This is the body of a motor's optical encoder. It seals to the motor's rear bracket and to the encoder's cover against coolant; we need 3,000 a year. Heights run rearward from the bracket's face.

- Bracket: 75 mm recess 7.5 mm deep, M5 threads on a 98 mm circle at 0, 90, 180 and 280 degrees. Allow a little turning for the zero.
- Cover: 75 mm bore 8 mm deep, seated at height 8, M4 screws on the same circle at 45 degrees and every quarter turn.
- Two bearings, 10 x 26 x 8, at heights 20 to 28 and 34 to 42, preloaded with 40 N. The front outer ring is also kept by a DIN 472 circlip.
- A 25 mm coupling head turns below height 17.2, on a 14 mm neck.
- Code disc, 39 mm, from height 47. Board underside at 50, on 6 mm M3 standoffs at radius 29.5, at 30, 150 and 270 degrees.
- Lamp, 5.4 mm rim and 6 mm long, at radius 17.5 and 0 degrees, facing rearward, wired from the front; its two wires then run back through the base to the board.

Both bearings share one 26.03 mm bore, cut from the rear in a single pass, so they are in line without any matching. A lip of 22 mm bore stops the front ring at height 20 and clears the turning neck. A groove at 28 takes the circlip, and retaining compound fills the small play.

The base is turned from a slice of 6061 bar. It has a 110 mm flange 8 mm thick, with a 74.95 mm spigot on each side. Each spigot has a groove of 71.8 mm for a 2 mm O-ring, squeezed by 20%.

The bracket's screws pass through 6.5 mm holes, wide enough to turn the encoder by 0.9 degree. The cover's M4 threads go straight through the flange. In front, a 62 mm pocket gives the coupling and the lamp's wires their room. The top ends at height 44, which suits the standoffs and leaves 3 mm under the disc. The lamp sits flush there in a 5.5 mm counterbore.

The model, in CadQuery:

```python
"""Encoder base."""

import math
import cadquery as cq

LEAD = 0.5  # chamfer of bores, spigots and outer edges
STOCK = 2.5  # how far above its face the cut of a tapped hole starts
PITCH = {3: 0.5, 4: 0.7, 5: 0.8, 6: 1, 8: 1.25}  # ISO metric coarse threads
STACK_AT = 59
PLATE_T, SHEET_T, SHEETS = 4, 0.5, 414
CORE_AT, CORE_L = STACK_AT + PLATE_T, SHEETS * SHEET_T
SMALL_BEARING = (10, 26, 8)  # 6000
REAR_AT = CORE_AT + CORE_L + PLATE_T
REAR_L = 66
BASE_AT = REAR_AT + REAR_L
BASE_D, BASE_T, BASE_SPIGOT_D, BASE_SPIGOT_L, BASE_PLAY = 110, 8, 75, 7, 0.05
BASE_BODY_D, BASE_TOP, BASE_POCKET_D, BASE_POCKET_END, BASE_LIP_D, BASE_SEAT = 68, 44, 62, 18, 22, 20
BASE_PCD = 98
BASE_HOLE_D = 6.5
BASE_ANGLES, COVER_ANGLES = (0, 90, 180, 280), (45, 135, 225, 315)  # the odd hole lets the encoder go on one way only
O_RING, O_GROOVE_D, O_GROOVE_W = (71, 2), 71.8, 2.65  # squeezed by 20%
SMALL_SEAT_PLAY = 0.03  # filled by retaining compound, which sets while the wave washer presses the outer rings apart
SMALL_GROOVE_D = 27.2
SMALL_GROOVE_W = 1.3
SMALL_BEARING_AT = BASE_AT + BASE_SEAT
SPACER_AT = SMALL_BEARING_AT + SMALL_BEARING[2]
TRACK_R = 17.5
LAMP_HOLE_D = 5.5
LAMP_HOLE_DEPTH = 6
WIRE_HOLE_D = 3.5
LAMP_XY, WIRE_HOLE_XY = (TRACK_R, 0), (24, -15)
STANDOFF_R = 29.5
STANDOFF_ANGLES = (30, 150, 270)
STANDOFF_M = 3
COVER_M = 4


def tan(degrees):
    return math.tan(math.radians(degrees))


def polar(radius, degrees):
    return radius * math.cos(math.radians(degrees)), radius * math.sin(math.radians(degrees))


def half_section(points):
    """The (r, z) outline of a round piece."""
    return cq.Workplane("XZ").polyline(points).close()


def tap_drill_depth(size, depth, run_out=3):
    return depth + run_out * PITCH[size]


def tapped_hole(size, depth, run_out=3):
    """A blind thread that runs down from z = 0, with its core hole and the drill's point."""
    core, floor = (size - PITCH[size]) / 2, tap_drill_depth(size, depth, run_out)
    return half_section(
        [(0, STOCK), (size / 2, STOCK), (size / 2, -depth), (core, -depth), (core, -floor), (0, -floor - core * tan(31))]
    ).revolve(360, (0, 0, 0), (0, 1, 0))


BASE_XY = [polar(BASE_PCD / 2, a) for a in BASE_ANGLES]
COVER_XY = [polar(BASE_PCD / 2, a) for a in COVER_ANGLES]
STANDOFF_XY = [polar(STANDOFF_R, a) for a in STANDOFF_ANGLES]
BASE_SPIGOT_R, SMALL_SEAT_R = (BASE_SPIGOT_D - BASE_PLAY) / 2, (SMALL_BEARING[1] + SMALL_SEAT_PLAY) / 2
BASE_FRONT = [(BASE_SPIGOT_R - LEAD, -BASE_SPIGOT_L), (BASE_SPIGOT_R, LEAD - BASE_SPIGOT_L), (BASE_SPIGOT_R, 0), (BASE_D / 2 - LEAD, 0), (BASE_D / 2, LEAD)]
BASE_BACK = [(BASE_BODY_D / 2 - LEAD, BASE_TOP), (BASE_BODY_D / 2, BASE_TOP - LEAD), (BASE_BODY_D / 2, BASE_T + BASE_SPIGOT_L), (BASE_SPIGOT_R - LEAD, BASE_T + BASE_SPIGOT_L),
             (BASE_SPIGOT_R, BASE_T + BASE_SPIGOT_L - LEAD), (BASE_SPIGOT_R, BASE_T), (BASE_D / 2 - LEAD, BASE_T), (BASE_D / 2, BASE_T - LEAD)]
BASE_BORE = [(SMALL_SEAT_R + LEAD, BASE_TOP), (SMALL_SEAT_R, BASE_TOP - LEAD), (SMALL_SEAT_R, BASE_SEAT), (BASE_LIP_D / 2, BASE_SEAT), (BASE_LIP_D / 2, BASE_POCKET_END)]
BASE_POCKET = [(BASE_POCKET_D / 2 + LEAD, -BASE_SPIGOT_L), (BASE_POCKET_D / 2, LEAD - BASE_SPIGOT_L), (BASE_POCKET_D / 2, BASE_POCKET_END)]
O_GROOVES = (-BASE_SPIGOT_L / 2, BASE_T + BASE_SPIGOT_L / 2)
SMALL_GROOVE_Z = SPACER_AT - BASE_AT
STANDOFF_THREAD = 7.5

base = half_section([*BASE_FRONT, *BASE_BACK[::-1], *BASE_BORE, *BASE_POCKET[::-1]]).revolve(360, (0, 0, 0), (0, 1, 0))
for z in O_GROOVES:
    base = base.cut(
        cq.Workplane("XZ")
        .moveTo((O_GROOVE_D + O_RING[1]) / 2, z)
        .rect(O_RING[1], O_GROOVE_W)
        .revolve(360, (0, 0, 0), (0, 1, 0), combine=False)
        if False
        else half_section(
            [
                (O_GROOVE_D / 2, z - O_GROOVE_W / 2),
                (O_GROOVE_D / 2 + O_RING[1], z - O_GROOVE_W / 2),
                (O_GROOVE_D / 2 + O_RING[1], z + O_GROOVE_W / 2),
                (O_GROOVE_D / 2, z + O_GROOVE_W / 2),
            ]
        ).revolve(360, (0, 0, 0), (0, 1, 0))
    )
base = base.cut(cq.Workplane("XY", origin=(0, 0, SMALL_GROOVE_Z)).circle(SMALL_GROOVE_D / 2).extrude(SMALL_GROOVE_W))
for x, y in STANDOFF_XY:
    base = base.cut(tapped_hole(STANDOFF_M, STANDOFF_THREAD).translate((x, y, BASE_TOP)))

top = cq.Workplane("XY", origin=(0, 0, BASE_TOP))
base = base.copyWorkplane(top).pushPoints(BASE_XY).hole(BASE_HOLE_D)
base = base.copyWorkplane(top).pushPoints(COVER_XY).hole(COVER_M)
base = base.copyWorkplane(top).pushPoints([LAMP_XY]).cboreHole(WIRE_HOLE_D, LAMP_HOLE_D, LAMP_HOLE_DEPTH)
base = base.copyWorkplane(top).pushPoints([WIRE_HOLE_XY]).hole(WIRE_HOLE_D)

result = base
```
